Design the former on which one coil of a motor stator is wound before it slides, from outside, onto its tooth. The tooth has parallel sides, 14 mm apart, and is 100 mm long along the shaft. Measured from the shaft's axis, the iron leaves room from 50 to 70 mm, of which a 0.25 mm insulating film takes its share at each end. Twelve teeth stand at 30°, and neighbouring coils must stay 0.8 mm apart. The coil has 18 turns of three 1.4 mm enamelled wires in parallel, wound under tension, and runs at up to 155 °C on a 600 V supply. Each motor has twelve, so 48,000 are made a year.

Room for copper is what counts, so the walls are thin: 1 mm for core and cheeks. PPS with 40 % glass fills such walls and stays stiff at 155 °C.

The core's opening is 14.1 × 100.4 mm at its middle, an easy slide over the tooth. It widens by 0.5° toward both ends, so that two core pins can part in the middle; the wall is still 0.9 mm there.

The part spans 50.25 to 69.65 mm from the axis. That leaves 17.4 mm between cheeks and a winding section of about 132 mm², of which the 54 wires fill 63 %. The slot widens outward, so the outer cheek reaches 9.4 mm beyond the core and the inner one only 4.8. Both stop 0.5 mm short of the coil's surface. The core's corners have 1 mm radii, to spare the enamel.

The model, in OpenSCAD:

```openscad
/* Bobbin. For the tooth on +x; origin on the motor's axis, in the middle of the stack. */

$fn = 96;
eps = 0.01;

STACK_L = 100;
TEETH = 12;
TOOTH_W = 14;
TIP_BACK = 50;
SLOT_FLOOR = 70;
BOBBIN_WALL = 1;
BOBBIN_PLAY = 0.1;
BOBBIN_END_PLAY = 0.4;
BOBBIN_R = 1;
BOBBIN_DRAFT = 0.5;  // degrees
CHEEK_T = 1;
CHEEK_BACK = 0.5;
LINER_T = 0.25;
LINER_PLAY = 0.1;
COIL_GAP = 0.8;
BOBBIN_FROM = TIP_BACK + LINER_T;
BOBBIN_TO = SLOT_FLOOR - LINER_PLAY - LINER_T;
COIL_FROM = BOBBIN_FROM + CHEEK_T;
COIL_TO = BOBBIN_TO - CHEEK_T;
COIL_W = TOOTH_W + BOBBIN_PLAY + 2 * BOBBIN_WALL;  // inside the turns
COIL_L = STACK_L + BOBBIN_END_PLAY + 2 * BOBBIN_WALL;

function lean(height, degrees) = height * tan(degrees);

// A rectangle drawn out so far along the axis; it narrows by the draft as it goes.
module drafted(size, length, degrees) {
    give = 2 * lean(length, degrees);
    linear_extrude(height = length, scale = [1 - give / size[0], 1 - give / size[1]])
        square(size, center = true);
}

HALF_PITCH = 180 / TEETH;

// How far a coil reaches from the middle of its tooth, so far from the axis.
function coil_side(r) = r * tan(HALF_PITCH) - COIL_GAP / 2 / cos(HALF_PITCH);

function coil_build(r) = coil_side(r) - COIL_W / 2;

module turn_outline(build) {
    r = BOBBIN_R + build;
    offset(r = r)
        square([COIL_W + 2 * build - 2 * r, COIL_L + 2 * build - 2 * r], center = true);
}

// Stands a profile across the tooth, so far from the motor's axis.
module along_tooth(r) {
    translate([r, 0, 0]) rotate([90, 0, 90]) children();
}

// The room for the tooth: it widens from the middle to both ends.
module bobbin_cores() {
    along_tooth((BOBBIN_FROM + BOBBIN_TO) / 2)
        for (k = [0, 1])
            mirror([0, 0, k])
                drafted([TOOTH_W + BOBBIN_PLAY, STACK_L + BOBBIN_END_PLAY],
                        (BOBBIN_TO - BOBBIN_FROM) / 2 + eps, -BOBBIN_DRAFT);
}

module bobbin_outside() {
    reach = coil_side(COIL_TO);
    give = lean(reach, BOBBIN_DRAFT);
    difference() {
        for (cheek = [[BOBBIN_FROM, COIL_FROM], [COIL_TO - eps, COIL_TO]])  // the cheeks
            along_tooth(cheek[0])
                linear_extrude(height = CHEEK_T + eps)
                    turn_outline(coil_build(cheek[1]) - CHEEK_BACK);
        // they thin toward their rims
        linear_extrude(height = 2 * STACK_L, center = true)
            polygon([
                [COIL_FROM, 0], [COIL_FROM - give, -reach], [COIL_TO + give, -reach],
                [COIL_TO, 0], [COIL_TO + give, reach], [COIL_FROM - give, reach]
            ]);
    }
    // the wall inside the turns, rooted halfway into each cheek
    along_tooth(BOBBIN_FROM + CHEEK_T / 2)
        linear_extrude(height = BOBBIN_TO - BOBBIN_FROM - CHEEK_T)
            turn_outline(0);
}

difference() {
    bobbin_outside();
    bobbin_cores();
}
```
